- Carries one side of a foot rest and slides in a leg frame to suit the patient's lower leg.
- Outer end: welded to the barrel of an ankle hub, 24 mm across and 20 mm long, lying square to the tube.
- The frame tube has a 16.4 mm bore, free from 52 to 272 mm from the knee's axis.
- The ankle's axis must be adjustable from 335 to 485 mm from the knee, and must not slide further either way.
- In the frame tube, a clamp screw with a 4.8 mm tip bears from above at 208 mm, and an M3 screw comes up from below at 222 mm.
- Load: foot and foot rest, 35 N, on one tube at worst.
- Often wiped and reset.
- 3,000 a year.

The tube must reach the clamp at the longest setting and clear the knee at the shortest. Ending 282 mm from the ankle, it lies 53 mm from the knee when short, 1 mm clear, and 203 mm when long, still under the clamp's tip.

I use 16 × 1.8 mm steel tube, which slides with 0.4 mm of play. At the longest setting 213 mm stand out, so 35 N gives 7.5 N m and about 40 MPa at the slotted section.

A slot 4 mm wide in the underside runs over the M3 screw. Its end centres, 113.5 and 262.5 mm from the ankle, allow exactly 150 mm of travel. The screw also keeps the tube from turning or coming out.

The outer end is coped to 24 mm for the hub. I chrome the tube after welding, so that it slides and cleans well.

CAD program (FreeCAD, mm):

```python
"""Foot tube. x runs from the ankle's axis toward the knee, y down, z along the hub's axis."""

import FreeCAD as App
import Part
from FreeCAD import Vector

SIDES = (-1, 1)  # the slot's ankle end, its knee end
INNER_D = 16
TUBE_WALL = 1.8
ANKLE_S, SLIDE_FROM = 442, 160
CALF_RANGE, SLIDE_STOP_S, SLIDE_SLOT_W = (-107, 43), 222, 4  # an M3 screw in a slot under each foot tube
HUB_D = 24


def side_tube(d, start, end):
    """A tube along x."""
    base, axis = Vector(start, 0, 0), Vector(1, 0, 0)
    outer = Part.makeCylinder(d / 2, end - start, base, axis)
    inner = Part.makeCylinder(d / 2 - TUBE_WALL, end - start, base, axis)
    return outer.cut(inner)


FOOT_TUBE = (INNER_D, 8, ANKLE_S - SLIDE_FROM)
SLIDE_SLOT = [ANKLE_S - SLIDE_STOP_S + limit - e * (SLIDE_SLOT_W - 3) / 2 for limit, e in zip(CALF_RANGE, SIDES)]

tube = side_tube(*FOOT_TUBE)

hub = Part.makeCylinder(HUB_D / 2, 2 * INNER_D, Vector(0, 0, -INNER_D))
hub.rotate(Vector(0, 0, 0), Vector(0, 0, 1), 180)  # keeps the cylinder's seam off the tube
tube = tube.cut(hub)

x0, x1 = SLIDE_SLOT
r = SLIDE_SLOT_W / 2
slot = Part.Wire([
    Part.LineSegment(Vector(x0, 0, -r), Vector(x1, 0, -r)).toShape(),
    Part.Arc(Vector(x1, 0, -r), Vector(x1 + r, 0, 0), Vector(x1, 0, r)).toShape(),
    Part.LineSegment(Vector(x1, 0, r), Vector(x0, 0, r)).toShape(),
    Part.Arc(Vector(x0, 0, r), Vector(x0 - r, 0, 0), Vector(x0, 0, -r)).toShape(),
])
tube = tube.cut(Part.Face(slot).extrude(Vector(0, INNER_D, 0)))

result = tube.removeSplitter()
Part.show(result)
```
